- Motor body: holds the stator, joins two end shields, and gives 2.6 kW to air blown along its outside. Datum: front face and axis.
- Shields: faces 332 mm apart, registers 222 dia x 10. Four M8 tie rods on a 239 circle, on the diagonals.
- Stator: steel pack 220.3 dia, yoke 18 thick, from 46 to 282, entering from the rear. End plates 208 dia. Torque 200 Nm.
- M16 flange bolts on a 300 circle, on the diagonals, pass the front end; heads need 14 mm radius.
- Air shroud: 257 square inside with its corners cut off by 41, from 52 rearward. M5 screws 45 either side of centre: on top at 78, on both flanks at 310.
- Terminal box on top: foot 83 x 79 centred at 285, seat 120 above the axis, M5 at 64 x 58. Lead opening 46 x 24 at 304.
- M10 lifting eye on top at 147, set in thread-locker, which also seals its hole; motor 115 kg.
- Coolant spray outside, dry inside. 1,000 a year.

The section is the same from end to end apart from bores and flats, so it is extruded in 6063-T6, fins included. The tall fins stand in the corners, where the square shroud leaves room round a 256 body, and most fins end at 128.5 to meet it. Channels 5.5 wide between thick fins take the shroud's screws.

The bore comes at 214. Cutting it to 220 from the rear leaves a 3 mm shoulder at 46 for the stator, which is shrunk in with 0.3 mm. That fit presses with about 11.6 MPa, or 71 MPa of hoop stress in the 18 mm wall.

A 10 mm rod hole would leave only 8 mm of wall, at 160 MPa: the yield. A gusset of 17 radius between the corner fins brings it to 12.9 and 99 MPa, and still clears the bolt heads. The box's flat leaves 10 mm over the end of the core, the weakest section at 128 MPa.

CAD program (CadQuery, mm):

```python
"""Housing. z runs rearward from its front face, and y is up. Names that end in _Y are stations from the motor's flange face, 40 ahead of that."""

from math import cos, hypot, radians, sin, sqrt, tan
import cadquery as cq

DIAGONALS = 45
PITCH = {2.5: 0.45, 3: 0.5, 4: 0.7, 5: 0.8, 6: 1, 8: 1.25, 10: 1.5, 16: 2}
SIDE_THREAD = 12
SEAT_THREAD = 10
REGISTER_D = 222
ROD_CIRCLE = 239
ROD_HOLE = 10
BODY_D, HOUSING_Y, HOUSING_L, FIN_TOP = 256, 40, 332, 128.5
EXTRUDED_BORE, REGISTER_DEPTH = 214, 11  # leaves 3 a side to cut away, and as the stator's shoulder
RIB_W, FIN_RADIUS = 28, 0.8
CHANNEL_X, CHANNEL_W, CHANNEL_FLOOR = 45, 5.5, 120
FINS = [(24.5, 24.5, FIN_TOP, 3.2), (31, 31, FIN_TOP, 3.2), (57, 61, FIN_TOP, 3.2), (64.5, 70, FIN_TOP, 3.2), (72, 74.5, 114, 3.2), (86, 86, 114, 6)]  # root, tip, height, thickness
CHANNEL_FIN_T = 4.5
GUSSET_RADIUS, CORNER_ROOT_RADIUS = 17, 3  # a gusset between the corner fins carries the stator's shrink past each tie rod hole, and clears the flange bolt
SEAT_H, SEAT_W, SEAT_L, SEAT_Y, SEAT_RADIUS = 120, 86, 82, 325, 6  # flat for the terminal box
WINDOW_W, WINDOW_L, WINDOW_Y = 46, 24, 344  # way for the leads
SEAT_SCREWS = (64, 58)
STACK_Y = 84
FINGER_T = 2
CORE_Y = STACK_Y + FINGER_T
STATOR_D = 220
SHROUD_SCREW_Y = 118
SHROUD_SIDE_SCREW_Y = 350
EYE_Y = 187
EYE_THREAD = 10


def turned(points):
    """A turned piece from its (radius, z) outline."""
    return cq.Workplane("XZ").polyline(points).close().revolve(360, (0, 0, 0), (0, 1, 0))


def tapped(size, depth):
    """A blind thread from z = 0 down: the thread, and the tap drill two pitches deeper with its point."""
    core, end = (size - PITCH[size]) / 2, depth + 2 * PITCH[size]
    return turned([(0, 0), (size / 2, 0), (size / 2, -depth), (core, -depth), (core, -end), (0, -end - core * tan(radians(20)))]).val()


def side_plane(angle, distance, z=0):
    """A plane that faces outward from the axis."""
    x, y = cos(radians(angle)), sin(radians(angle))
    return cq.Plane(origin=(x * distance, y * distance, z), xDir=(-y, x, 0), normal=(x, y, 0))


def extrusion():
    """The finned profile at full length, with its tie rod holes and bore."""
    # One side's rib, channel walls and fins
    side = (
        cq.Workplane("XY")
        .moveTo(0, FIN_TOP - 5)
        .rect(RIB_W, 10)
        .pushPoints([(-CHANNEL_X, FIN_TOP - 8), (CHANNEL_X, FIN_TOP - 8)])
        .rect(CHANNEL_W + 2 * CHANNEL_FIN_T, 16)
    )
    for root, tip, height, t in FINS[:-1]:
        foot = sqrt((BODY_D / 2) ** 2 - root**2)
        sunk = root - 4 * (tip - root) / (height - foot)
        outline = [(sunk - t / 2, foot - 4), (sunk + t / 2, foot - 4), (tip + t / 2, height), (tip - t / 2, height)]
        side = side.polyline(outline).close()
        side = side.polyline([(-x, y) for x, y in outline]).close()

    # A pair of corner fins with the gusset between them
    corner, _, corner_top, corner_t = FINS[-1]
    inner, outer = corner - corner_t / 2, corner + corner_t / 2
    gusset_centre = outer + GUSSET_RADIUS
    gusset_middle = gusset_centre - GUSSET_RADIUS / sqrt(2)
    corner_foot = sqrt((BODY_D / 2) ** 2 - corner**2) - 4
    side = (
        side.moveTo(inner, corner_foot)
        .lineTo(inner, corner_top)
        .lineTo(outer, corner_top)
        .lineTo(outer, gusset_centre)
        .threePointArc((gusset_middle, gusset_middle), (gusset_centre, outer))
        .lineTo(corner_top, outer)
        .lineTo(corner_top, inner)
        .lineTo(corner_foot, inner)
        .close()
        .extrude(HOUSING_L)
    )
    channels = (
        cq.Workplane("XY")
        .pushPoints([(-CHANNEL_X, CHANNEL_FLOOR + 5), (CHANNEL_X, CHANNEL_FLOOR + 5)])
        .rect(CHANNEL_W, 10)
        .extrude(HOUSING_L)
    )

    body = cq.Workplane("XY").circle(BODY_D / 2).extrude(HOUSING_L)
    for angle in (0, 90, 180, 270):
        body = body.union(side.rotate((0, 0, 0), (0, 0, 1), angle))
        body = body.cut(channels.rotate((0, 0, 0), (0, 0, 1), angle))

    def fin_edge(edge):
        """Tips and roots of the fins and channels, but not where the gusset runs out."""
        c = edge.Center()
        low, high = sorted((abs(c.x), abs(c.y)))
        return RIB_W < low + 10 and high > 100 and abs(high - gusset_centre) > 0.01

    def corner_root(edge):
        c = edge.Center()
        return abs(min(abs(c.x), abs(c.y)) - inner) < 0.01 and abs(hypot(c.x, c.y) - BODY_D / 2) < 0.01

    body = body.edges("|Z").filter(fin_edge).fillet(FIN_RADIUS)
    body = body.edges("|Z").filter(corner_root).fillet(CORNER_ROOT_RADIUS)

    rods = cq.Workplane("XY").polarArray(ROD_CIRCLE / 2, DIAGONALS, 360, 4).circle(ROD_HOLE / 2).extrude(HOUSING_L)
    bore = cq.Workplane("XY").circle(EXTRUDED_BORE / 2).extrude(HOUSING_L)
    return body.cut(rods).cut(bore)


mouth, end = REGISTER_D / 2, HOUSING_L
housing = extrusion()

# Registers for the shields, and the stator's seat with its shoulder
housing = housing.cut(turned([(0, 0), (mouth + 1, 0), (mouth, 1), (mouth, REGISTER_DEPTH), (0, REGISTER_DEPTH)]))
housing = housing.cut(turned([(0, CORE_Y - HOUSING_Y), (STATOR_D / 2, CORE_Y - HOUSING_Y), (STATOR_D / 2, end - REGISTER_DEPTH - 1), (mouth, end - REGISTER_DEPTH),
                              (mouth, end - 1), (mouth + 1, end), (0, end)]))

# Seat of the terminal box, with the window for the leads
seat = side_plane(90, SEAT_H, SEAT_Y - HOUSING_Y)
housing = housing.cut(cq.Workplane(seat).rect(SEAT_W, SEAT_L).extrude(10).edges("|Y").fillet(SEAT_RADIUS))
housing = housing.cut(
    cq.Workplane(seat).center(0, WINDOW_Y - SEAT_Y).rect(WINDOW_W, WINDOW_L).extrude(-20).edges("|Y").fillet(SEAT_RADIUS)
)
seat_thread = tapped(5, SEAT_THREAD)
housing = housing.cut(cq.Workplane(seat).rarray(*SEAT_SCREWS, 2, 2).eachpoint(lambda loc: seat_thread.moved(loc), True))

# Threads for the lifting eye and the shroud
housing = housing.cut(cq.Workplane(side_plane(90, FIN_TOP, EYE_Y - HOUSING_Y)).circle(EYE_THREAD / 2).extrude(-25))
side_thread = tapped(5, SIDE_THREAD)
for angle, y in ((90, SHROUD_SCREW_Y), (0, SHROUD_SIDE_SCREW_Y), (180, SHROUD_SIDE_SCREW_Y)):
    housing = housing.cut(
        cq.Workplane(side_plane(angle, CHANNEL_FLOOR, y - HOUSING_Y))
        .pushPoints([(-CHANNEL_X, 0), (CHANNEL_X, 0)])
        .eachpoint(lambda loc: side_thread.moved(loc), True)
    )

result = housing
```
